A drone's forked nose carries a light on each prong; this is the left one, seen from the front. It must glow evenly from the prong's top, round its front, to its underside, flush with the painted skin.

Datum: ground z = 0, centreline x = 0, nose toward −y. The two body shells, 1.3 mm thick, close on the part from above and below at z 33.5. Their slot spans x −22.9 to −28.6 there and narrows by 0.6° a side away from the seam. Its rear end runs from y −56.2 (inner edge) to −61.2 (outer) on top, and from −63.6 to −64.3 below.

The skin passes near these points (y, z). At x −23: (−57, 51.7), (−66.9, 49), (−72.2, 43.3), (−72.2, 25.3), (−65.9, 19.8). At x −28.5: (−56.3, 48.8), (−65.1, 46.8), (−69.9, 42), (−69.9, 25.8), (−64.4, 20.7).

Lamps shine forward from a board at y −61.5, z 24 to 44. It must not fall out forward. We need 30,000 a year.

Separate lamps have to read as one band, so the bar is moulded in diffusing polycarbonate and keeps one thickness, 2.5 mm, all the way round. The lamps' board stands about 7 mm behind its inner face, which gives their light room to spread. On top, toward its inner edge, the bar runs back to y −56.2, 5.3 mm behind the board's face, and lamps that shine only forward would leave that end dim. The board's designer is therefore asked for a small side-emitting lamp on its back that shines up, at x −25 and z 41, with a resistor of its own to match it to the rest. At the board's top edge (z 44) it would sit only about 3 mm under the bar and show as a bright spot; from z 41 its light has about 6 mm to spread. Until the board has this lamp, that end stays dim and the bar misses the even glow.

The outer face follows the nose's skin exactly. The sides lean with the slot and leave 0.06 mm each, small enough to hide the gap and large enough for the shells to close.

Along the outer edge a lip lies behind the shell's wall. It starts 1.4 mm below the skin, just clear of the 1.3 mm wall, and is 1.1 mm thick. It reaches to x −29.1, about 0.5 mm past the slot, and keeps the bar from coming out forward. The lip stops 1.2 mm short of the bar's rear ends. No screw is needed, because the shells trap the bar when they close.

The part in build123d (millimetres):

```python
"""Left light bar."""

import math
from functools import cache
from build123d import *

SEAM = 33.5  # height of the level joint between the shells
WALL = 1.3
DRAFT = 1.2  # of the body's sides
BOSS_DRAFT = 0.6
BELLY = 17  # underside of the lower shell
SEAM_LINE = [(31.2, -63), (31.2, -62), (31.2, -61), (31.2, -57), (31.2, -52), (31.2, -44), (31.2, -35), (26.5, -29), (22, -23), (22, -14), (22, -3),
             (22, 10), (22, 23), (22, 33), (25.5, 43), (25.5, 51), (25.5, 56), (25.5, 59), (25.5, 60.5), (25.5, 61.5)]
ROOF = [(-69.4, 31.5, 22.6, -73, 31.5, 18, -67.6, 31.5, 31.5, 1),
        (-69.2, 38, 22.6, -72.7, 39, 18, -67.3, 38, 38, 1),
        (-68.7, 44.9, 22.6, -72, 47.7, 18, -66.7, 44, 44, 1),
        (-60, 46.7, 22.6, -62, 50.6, 18, -59.5, 46.2, 46.2, 1),
        (-52, 48.3, 22.6, -52, 53.2, 18, -52, 48.4, 48.4, 1),
        (-44, 49.9, 22.6, -44, 55, 18, -44, 50.5, 50.5, 1),
        (-35, 51.6, 22.6, -35, 56.1, 17.5, -35, 53, 53.2, 1),
        (-29, 52.8, 21.6, -29, 56.4, 16, -29, 54.4, 54.6, 1),
        (-23, 53.8, 18.8, -23, 56.6, 14, -23, 55.6, 55.8, 1),
        (-14, 54.2, 18.4, -14, 56.9, 13, -14, 56.7, 56.8, 1),
        (-3, 54, 18.4, -3, 56.8, 12, -3, 57, 57.1, 1),
        (10, 53.2, 18.4, 10, 56, 12, 10, 56.3, 56.5, 1),
        (23, 51.8, 18.4, 23, 54.6, 12, 23, 54.9, 55.1, 1),
        (33, 50.4, 18.4, 33, 53.3, 12, 33, 53.6, 53.8, 1),
        (43, 48, 18.8, 43, 51.9, 12, 43, 52.2, 52.4, 1.5),
        (51, 46.6, 19, 51, 50.6, 12, 51, 50.9, 51.1, 2),
        (58, 45.2, 19, 57.5, 49.5, 12, 57.5, 49.8, 50, 2.5),
        (65, 42, 19, 64.4, 47.4, 12, 64.4, 47.7, 47.8, 2.5),
        (65.9, 37, 19, 65.1, 38, 12, 65.1, 38, 38, 2.5),
        (66.2, 31.5, 19, 65.3, 31.5, 12, 65.3, 31.5, 31.5, 2.5)]
HULL = [(-69.4, 35.5, 22.6, -73, 35.5, 18, -67.6, 35.5, 35.5, 1),
        (-69.2, 30, 22.6, -72.7, 30, 18, -67.3, 30, 30, 1),
        (-68.6, 22, 22.6, -72, 20.5, 18, -66.7, 21.6, 21.6, 1),
        (-59, 20.2, 22.6, -60, 18.9, 18, -59, 19.5, 19.5, 1),
        (-52, 19.1, 22.6, -52, 18, 18, -52, 18.2, 18.2, 1),
        (-44, 17.9, 22.6, -44, BELLY, 18, -44, BELLY, BELLY, 1),
        (-35, 17.4, 22.6, -35, BELLY, 17.5, -35, BELLY, BELLY, 1),
        (-29, BELLY, 20, -29, BELLY, 15, -29, BELLY, BELLY, 0.8),
        *[(y, BELLY, 17, y, BELLY, 12, y, BELLY, BELLY, 0.8) for y in (-23, -14, -3, 10, 23, 33)],
        (43, BELLY, 18, 43, BELLY, 12, 43, BELLY, BELLY, 1.5),
        (51, BELLY, 19, 51, BELLY, 12, 51, BELLY, BELLY, 2),
        (58.5, BELLY, 19, 58, BELLY, 12, 58, BELLY, BELLY, 2.5),
        (65.5, BELLY, 19, 64.7, BELLY, 12, 64.7, BELLY, BELLY, 2.5),
        (65.9, 25, 19, 65.1, 25, 12, 65.1, 25, 25, 2.5),
        (66.2, 35.5, 19, 65.3, 35.5, 12, 65.3, 35.5, 35.5, 2.5)]
BAR_X, BAR_T, BAR_FLANGE, BAR_PLAY = (23, 28.5), 2.5, 0.6, 0.06
BAR_TOP_Y, BAR_LOW_Y = (-56.2, -61.2), (-63.6, -64.3)  # its ends, at its inner and outer edge


def tan(degrees):
    return math.tan(math.radians(degrees))


def pad(xs, ys, root, tip, draft=BOSS_DRAFT, r=0):
    """A rectangular rib or pocket along z from root to tip, with its sizes at the tip and corners of radius r."""
    grow = abs(tip - root) * tan(draft)
    with BuildPart() as block:
        with BuildSketch(Plane.XY.offset(root)):
            with Locations((sum(xs) / 2, sum(ys) / 2)):
                size = abs(xs[1] - xs[0]) + 2 * grow, abs(ys[1] - ys[0]) + 2 * grow
                RectangleRounded(*size, r + grow) if r else Rectangle(*size)
        extrude(amount=tip - root, taper=draft)
    return block.part.solid()


def outline(points, z=0, r=0):
    """A level face with these corners, rounded by r."""
    with BuildSketch(Plane.XY.offset(z)) as sketch:
        area = sum(a[0] * b[1] - a[1] * b[0] for a, b in zip(points, [*points[1:], points[0]]))
        Polygon(*(points if area > 0 else points[::-1]), align=None)
        if r:
            fillet(sketch.vertices(), r)
    return sketch.sketch.face()


def raised(face, height, taper=0):
    """The solid over a level face, or under it; a taper narrows it."""
    with BuildPart() as solid:
        extrude(face, amount=height, taper=taper)
    return solid.part.solid()


@cache
def stations(side, inset=0.0):
    """The skin's stations above (1) or below (-1) the seam, inset inward: seam, crease, ridge, valley, crown, round."""
    rows, base = [], SEAM - 2 * side
    for (x, y), (cy, cz, rx, ry, rz, vx, vy, vz, crown, r) in zip(SEAM_LINE, ROOF if side > 0 else HULL):
        rows.append([Vector(x, y, base), Vector(x - abs(cz - base) * tan(DRAFT), cy, cz), Vector(rx, ry, rz), Vector(vx, vy, vz), Vector(0, vy, crown), r])
    for _ in range(2):
        rows = [rows[0], *([p * (1 - t) + q * t for p, q in zip(a, b)] for a, b in zip(rows, rows[1:]) for t in (0.25, 0.75)), rows[-1]]
    out = []
    for k, row in enumerate(rows):
        along = [q - p for p, q in zip(rows[max(k - 1, 0)][:5], rows[min(k + 1, len(rows) - 1)][:5])]
        normal = lambda i, a, b: (along[i].cross(row[b] - row[a]) * side).normalized()
        sideways = Vector(along[0].Y, -along[0].X, 0).normalized()
        moved = [row[0] - sideways * inset]
        for i in (1, 2, 3):
            m, n = normal(i, i - 1, i), normal(i, i, i + 1)
            moved.append(row[i] - (m + n) * (inset / (1 + m.dot(n))))
        moved.append(row[4] - Vector(0, -along[4].Z, along[4].Y).normalized() * (inset * side))
        if k in (0, len(rows) - 1):
            moved = [Vector(p.X, p.Y, base) for p in moved]
        out.append((*moved, max(row[5] - max(inset, 0) * 0.35, 0.5)))
    return out


def bar_slot(side, play=0.0, past=2.0):
    """The right light bar's slot above or below the seam."""
    (x0, x1), (y0, y1) = BAR_X, BAR_TOP_Y if side > 0 else BAR_LOW_Y
    wider = 0.1 - play + past * tan(BOSS_DRAFT)
    points = [(x0 - wider, -76), (x1 + wider, -76), (x1 + wider, y1 + wider), (x0 - wider, y0 + wider)]
    return raised(outline(points, SEAM - past * side), (20 + past) * side, BOSS_DRAFT)


def nose_band(xs, inset):
    """The right prong's rounded front between two planes of x, inset from the skin."""
    below = [s for s, o in zip(stations(-1, inset), stations(-1)) if o[2].Z < SEAM - 0.5 and o[1].Y < -53]
    above = [s for s, o in zip(stations(1, inset), stations(1)) if o[2].Z > SEAM + 0.5 and o[1].Y < -50]
    wires = []
    for x in xs:
        points = [ridge + (crease - ridge) * ((x - ridge.X) / (crease.X - ridge.X)) for _, crease, ridge, *_ in below[::-1] + above]
        wires.append(Wire([Edge.make_spline(points), Edge.make_line(points[-1], points[0])]))
    return Solid.make_loft(wires, ruled=True)


def make_light_bar_right():
    wide = BAR_X[0] - 0.5, BAR_X[1] + BAR_FLANGE + 0.3
    with BuildPart() as slot:
        add([bar_slot(side, BAR_PLAY, 0) for side in (1, -1)])
    with BuildPart() as flange:  # it lies behind the shells' wall
        add([pad((BAR_X[1] - 1, BAR_X[1] + BAR_FLANGE), (-76, y - 1.2), SEAM, z, 0) for y, z in ((BAR_TOP_Y[1], 55), (BAR_LOW_Y[1], 15))])
        add(nose_band(wide, WALL + 0.1), mode=Mode.INTERSECT)
    with BuildPart() as bar:
        add(nose_band(wide, 0))
        add(slot.part, mode=Mode.INTERSECT)
        add(flange.part)
        add(nose_band(wide, BAR_T), mode=Mode.SUBTRACT)
    return bar.part


with BuildPart() as bar:
    add(make_light_bar_right())
    mirror(about=Plane.YZ, mode=Mode.REPLACE)

result = bar.part
```
